A flat plate with motor electronics on it, about 0.4 kg in all, has to stand 3.2 mm off the side of an aluminium frame. Four M2.5 screws pass through the plate into the frame, and one of these parts goes round each screw to keep the gap. The frame offers only the 6.35 mm thick edge of a wall there, with the thread in its middle. Vibration from a stepper motor is present, the air is cleanroom air at up to 60 °C, and 1,200 are used a year.

The gap sets the length, 3.2 mm, and the M2.5 screw sets a 2.9 mm bore. What remains is the outside. I make it 9.5 mm, so the ring covers the wall's full 6.35 mm edge and overhangs it by about 1.6 mm on each side. The plate then rests on a broad ring, wider than the screw's 4.5 mm head, and doesn't rock on a narrow one.

The weight is only 1 N a screw. What loads the ring is the screw's own pull, about 1 kN when tight. On the 46 mm² that bear on the wall's edge this makes 22 MPa, and 6061-T6 stands 240 MPa before it yields, so metal is strong enough. I use 6061, like the frame, and not a plastic, which would creep and let the screw go slack under vibration. It is turned from bar, drilled and parted off. The 0.2 mm chamfers on the outer edges remove burrs that would tilt the plate. Drilling and parting off leave burrs at the bore too, where the edges are drawn sharp, so both ends of the bore must be deburred before the ring is fitted. It is left bare.

The part in CadQuery (millimetres):

```python
"""Spacer."""

import cadquery as cq

CLEAR = {2.5: 2.9, 3: 3.4, 4: 4.5, 5: 5.5}
SPACER_D, SPACER_L = 9.5, 3.2

result = (
    cq.Workplane("XY")
    .circle(SPACER_D / 2)
    .circle(CLEAR[2.5] / 2)
    .extrude(SPACER_L)
    .edges("%CIRCLE")
    .edges(cq.selectors.RadiusNthSelector(-1))
    .chamfer(0.2)
)
```
